A hydraulic cylinder balances the weight of a robot's arm, and its rod only ever pulls: 33.7 kN in normal work, 49 kN at most. Between the shoulder of the piston and that of the rod eye it spans 396.3 mm. Piston and eye each have a blind M24 × 2 thread, 29 mm deep. The rod slides 244 mm through a bronze bush of Ø36 bore, a 36 × 46 × 8 oil seal and a 36 × 45 × 7 wiper; fully drawn in, its last 47 mm at the eye stay outside. Grinding dust settles on it, and both end parts must be tightened hard against it. The plant needs 1,000 a year.

Dust and an oil seal ask for a hard, smooth surface, so the rod is turned from C45, ground, hard chromed and polished to Ø35.95 over the chrome. As it is never pushed, it cannot buckle, and tension alone decides its strength.

Each end has a 26 mm M24 × 2 stud, which leaves 3 mm free at the bottom of the blind threads, so the shoulders meet first. A 4 mm relief of Ø21 lets the thread run out. This is the weakest section: 49,000 N / 346 mm² = 141 MPa at the peak and 97 MPa in normal work.

Two flats, 32 mm across and 20 mm long, take a spanner. They start 5 mm from the eye and end 25 mm from it, inside the 47 mm that never enters the wiper in work, so they cannot cut its lip there. At assembly, though, they would cut both lips if the cylinder's head slid on over them with its seal and wiper: they end in square steps 2 mm high, too deep for a small rounding to cure. The head therefore goes onto the rod from the piston's end, before the piston is screwed on, so that neither lip ever crosses the flats. A smooth tapered sleeve over the stud leads the lips past its thread and onto the rod. The rod comes through from the wiper's side and can push the oil seal out of its seat, which is open toward the piston, so the seal is pressed home again before the piston goes on. To renew the seal or the wiper, the piston is unscrewed first and the head comes off the same way. The model gives the rod's shape, and its notes name the steel, the chrome and this order of assembly.

The model, in CadQuery:

```python
"""Piston rod, of steel C45, ground, hard chromed and polished to its size over the chrome."""

import math
import cadquery as cq

A2_X, A2_Z = 350, 750
LEAD_IN = 0.8
BALANCER_PIVOT = (-435, 705)
BALANCER_CRANK = 215
ROD_D, PISTON_FROM, PISTON_L = 36, 42, 44
ROD_THREAD, ROD_PITCH, ROD_STUD, ROD_FLATS, ROD_FLATS_L = 24, 2, 26, 32, 20
EYE_SHANK = 89
BALANCER_LENGTH = math.hypot(A2_Z - BALANCER_PIVOT[1], A2_X - BALANCER_PIVOT[0]) - BALANCER_CRANK


def studded(d, length, thread, pitch, stud):
    """A bar from z = 0 with a threaded stud at each end, each with its relief."""
    root, relief = thread - 1.5 * pitch, 2 * pitch
    bar = cq.Workplane("XY").circle(d / 2).extrude(length).faces("|Z").edges().chamfer(LEAD_IN)
    for end in ("<Z", ">Z"):
        bar = (
            bar.faces(end).workplane().circle(root / 2).extrude(relief)
            .faces(end).workplane().circle(thread / 2).extrude(stud - relief)
            .faces(end).edges().chamfer(LEAD_IN)
        )
    return bar


ROD_FROM = PISTON_FROM + PISTON_L
ROD_L = BALANCER_LENGTH - EYE_SHANK - ROD_FROM
ROD_FLATS_AT = ROD_L - ROD_FLATS_L / 2 - 5  # for a spanner, beyond the wiper's reach; the head goes on from the piston's end, before the piston

rod = studded(ROD_D - 0.05, ROD_L, ROD_THREAD, ROD_PITCH, ROD_STUD)
flats = (
    cq.Workplane("XZ", origin=(0, 0, ROD_FLATS_AT))
    .pushPoints([(side * (ROD_FLATS / 2 + 2), 0) for side in (-1, 1)])
    .rect(4, ROD_FLATS_L)
    .extrude(ROD_D, both=True)
)

result = rod.cut(flats)
```
